Turned by a finger wheel on top of a strut's hollow steel rod (42CrMo4), this part throttles oil at a 3 mm hole far down inside it, over one turn from shut to open. With that hole's edge as datum, the rod's 7 mm bore runs up to 337.5 mm, a 6 x 1 mm O-ring sits in a 7.6 mm recess up to 339 mm, and a brass cap follows with a 6.1 mm bore to 347 mm and an M5 x 0.8 thread to 356.5 mm; the wheel has a 4 mm bore and spans 357 to 365 mm at mid setting. The O-ring is slid on from the top, oil pushes up with 120 bar, the setting may drift little between 20 and 120 °C, the turn must end on a stop inside the cap, and we need 1,500 a year.

Heat decides the material. Over 347 mm and 100 °C, 304 stainless would outgrow the rod by about 0.17 mm, a fifth of the 0.8 mm travel. Stainless 420 grows nearly as the rod does.

The needle is 366 mm long and 6 mm thick for most of it, so only the ends need turning. In the 7 mm bore it leaves 10 mm² for oil, more than the hole's 7 mm². The tip is a 20° cone (half angle) with a 3.8 mm neck behind it.

At the top the M5 thread starts behind a 5.5 mm shoulder. That shoulder meets the end of the cap's bore and stops the needle when open. A 20° cone, 0.7 mm long and blended into the 6 mm body, leads the O-ring over it without cutting. Above the thread a 3.95 mm stem carries the wheel.

The part in FreeCAD (millimetres):

```python
"""Rebound needle. A cone leads the O-ring over the shoulder that stops it in the click cap."""

from math import radians, sin, tan
import FreeCAD as App
import Part
from FreeCAD import Vector

EDGE = 0.3  # turned edges are broken by this
FIT = 0.05
LEAD_IN, LEAD_IN_R = 20, 0.5  # an O-ring's lead-in to ISO 3601-2: its angle, and its blend into the sealing face
ROD_AT = 159
ROD_TOP = 518
JET_HEAD = 17
JET_L = 27
JET_SHIM = 1  # picked for each rod, so that the needle has one turn from seat to stop
JET_BORE = 3
JET_AT = ROD_AT - JET_SHIM - JET_HEAD
NEEDLE_D, NEEDLE_STOP_D, NEEDLE_M, NEEDLE_PITCH, NEEDLE_CONE, STEM_D, WHEEL_L = 6, 5.5, 5, 0.8, 20, 4, 8
ROD_GLAND_AT = ROD_TOP - 12.5
ROD_GLAND_L = 1.5
CLICK_CAP_HEAD = 6.5
CLICK_CAP_GUIDE = 8
CLICK_CAP_AT, CLICK_CAP_TOP = ROD_GLAND_AT + ROD_GLAND_L, ROD_TOP + CLICK_CAP_HEAD
CLICK_BALL = 3
DIMPLE_D = 2
DIMPLE_CONE = 120
KNOB_GAP = 0.5
CAP_DIMPLE_D = 1.5
BALL_OFF, CAP_BALL_OFF = ((CLICK_BALL / sin(radians(DIMPLE_CONE / 2)) - d / tan(radians(DIMPLE_CONE / 2))) / 2 for d in (DIMPLE_D, CAP_DIMPLE_D))
WHEEL_AT = CLICK_CAP_TOP + KNOB_GAP + CAP_BALL_OFF - BALL_OFF


def turned(*rows):
    """Revolves a half section. A row is (diameter, height)."""
    points = [Vector(d / 2, 0, z) for d, z in rows]
    section = Part.Face(Part.makePolygon(points + points[:1]))
    return section.revolve(Vector(0, 0, 0), Vector(0, 0, 1), 360)


def edges_at(shape, z):
    """The edges that lie at a height."""
    return [e for e in shape.Edges if all(abs(v.Z - z) < 1e-5 for v in e.Vertexes)]


def lead_in(wide, narrow):
    """The length of a lead-in between two diameters."""
    return (wide - narrow) / 2 / tan(radians(LEAD_IN))


def needle_tip(seat, body, length):
    """The rows of a needle's cone and neck. The cone has the seat's diameter at height 0."""
    slope = 2 * tan(radians(NEEDLE_CONE))
    return (0, -1 / slope), (seat - 1, -1 / slope), (seat + 0.8, 0.8 / slope), (seat + 0.8, length), (body, length + 1)


REBOUND_AT = JET_AT + JET_L + NEEDLE_PITCH / 2
REBOUND_STOP = CLICK_CAP_AT + CLICK_CAP_GUIDE - NEEDLE_PITCH / 2 - REBOUND_AT

stop, stem, top = REBOUND_STOP, WHEEL_AT - REBOUND_AT, WHEEL_AT + WHEEL_L - REBOUND_AT
shoulder = stop - lead_in(NEEDLE_D, NEEDLE_STOP_D)
needle = turned(
    *needle_tip(JET_BORE, NEEDLE_D, 6),
    (NEEDLE_D, shoulder), (NEEDLE_STOP_D, stop),
    (STEM_D - 0.1, stop), (STEM_D - 0.1, stop + 1.5),  # thread undercut
    (NEEDLE_M, stop + 1.5), (NEEDLE_M, stem - 0.5),
    (STEM_D - FIT, stem), (STEM_D - FIT, top), (0, top),
)
needle = needle.makeFillet(LEAD_IN_R, edges_at(needle, shoulder))
needle = needle.makeChamfer(EDGE, edges_at(needle, top))

result = needle
Part.show(result)
```
